Three bell cranks turn the sideways stroke of the breaker's drive bars into the lift that closes its contacts. Each crank is a hub with two equal side plates. Design the plate; 600 breakers need 3,600 a year.

Datum is the crank's pivot, at mid-stroke. The hub's seat for the plate is 26 mm across. The drive bars' 10 mm pin sits 80 mm below the pivot. The yoke's 10 mm pin sits 32 mm to the left and level. The yoke runs straight up and down in a guide, 12 mm in all, while the crank swings 10.8° each way and at times 1.3° past closed.

Over the last 3 mm of lift the yoke squeezes the contact spring, up to 1,470 N per crank. Keep the side push on its guide low there. The bars' pin takes 1,470 x 32 / 80 = 590 N per crank.

Across the crank, each plate has the space from 13 to 18.3 mm off the middle plane. It must last 10,000 operations in a closed box.

The yoke's pin moves on a straight line and the crank on an arc, so their distance changes from 32 to 32.7 mm. A round hole would jam; the plate needs a slot.

The slot is 10.1 mm wide and lets the pin move 3 mm. I tilt it by 6° against the arm, so that it lies within 5° of level while the spring is squeezed, up to the closed position. There the side push is 1,470 x tan 4.8° = 120 N. A slot along the arm would give 280 N.

The pin slides under load on a plate only 5 mm thick, so the slot's flanks are induction-hardened. That is why I take C45. The rest stays soft.

The outline is laser-cut: an 18 mm radius round the hub's hole and 12 mm round each pin, joined by tangents. At 5 mm the plate leaves 0.3 mm to the drive bar. C45 can crack beside a cold weld, so plates and hub are heated to about 200 °C before welding and cool slowly after it. Slot and bar hole are cut after both plates are welded to the hub, so that each pin lies true in the pair. Zinc comes last.

The part in FreeCAD (millimetres):

```python
"""Crank plate."""

import math
import FreeCAD as App
import Part
from FreeCAD import Vector


def sin(a):
    return math.sin(math.radians(a))


def cos(a):
    return math.cos(math.radians(a))


def polar(centre, r, angle):
    return centre + Vector(r * cos(angle), r * sin(angle), 0)


O = Vector(0, 0, 0)
SLIP = 0.2  # added to a hole that is left as cut
LIFT_ARM = 32
BAR_ARM = 80
THROW = 21.6
CRANK_T = 5
CRANK_HUB = 18
CRANK_EYE = 12
CRANK_SLOT = (3, 10.1)
SLOT_AT, SLOT_TURN = Vector(-LIFT_ARM / cos(THROW / 2), 0, 0), 6  # the slot lies nearly level while the contact springs are pressed


def line(a, b):
    return Part.LineSegment(a, b).toShape()


def arc(centre, r, start, end):
    return Part.Arc(polar(centre, r, start), polar(centre, r, (start + end) / 2), polar(centre, r, end)).toShape()


def prism(edges):
    return Part.Face(Part.Wire(edges)).extrude(Vector(0, 0, CRANK_T))


def web(lift, bar):
    """Round ends about the hub, each joined to it by their tangents."""
    # directions from the centres to the tangent points
    flank = math.degrees(math.acos((CRANK_HUB - CRANK_EYE) / lift.Length))
    lift_top, lift_low = 180 - flank, 180 + flank
    flank = math.degrees(math.acos((CRANK_HUB - CRANK_EYE) / bar.Length))
    bar_left, bar_right = 270 - flank, 270 + flank
    # the inner tangents of the two arms meet outside the hub
    corner = polar(O, CRANK_HUB / cos((lift_low - bar_left) / 2), (lift_low + bar_left) / 2)
    return prism([
        arc(lift, CRANK_EYE, lift_top, lift_low),
        line(polar(lift, CRANK_EYE, lift_low), corner),
        line(corner, polar(bar, CRANK_EYE, bar_left)),
        arc(bar, CRANK_EYE, bar_left, bar_right),
        line(polar(bar, CRANK_EYE, bar_right), polar(O, CRANK_HUB, bar_right)),
        arc(O, CRANK_HUB, bar_right - 360, lift_top),
        line(polar(O, CRANK_HUB, lift_top), polar(lift, CRANK_EYE, lift_top)),
    ])


def slot(length, width):
    """Slot along x, centred on the origin; length is between the end centres."""
    x, r = length / 2, width / 2
    return prism([
        line(Vector(-x, -r, 0), Vector(x, -r, 0)),
        arc(Vector(x, 0, 0), r, -90, 90),
        line(Vector(x, r, 0), Vector(-x, r, 0)),
        arc(Vector(-x, 0, 0), r, 90, 270),
    ])


def hole(d, spot):
    return Part.makeCylinder(d / 2, CRANK_T, spot)


plate = web(Vector(-LIFT_ARM - 1, 0, 0), Vector(0, -BAR_ARM, 0))
plate = plate.cut(hole(26 + SLIP, O))
plate = plate.cut(hole(10, Vector(0, -BAR_ARM, 0)))
spring_slot = slot(*CRANK_SLOT)
spring_slot.Placement = App.Placement(SLOT_AT, App.Rotation(Vector(0, 0, 1), SLOT_TURN))
plate = plate.cut(spring_slot)

result = plate
Part.show(result)
```
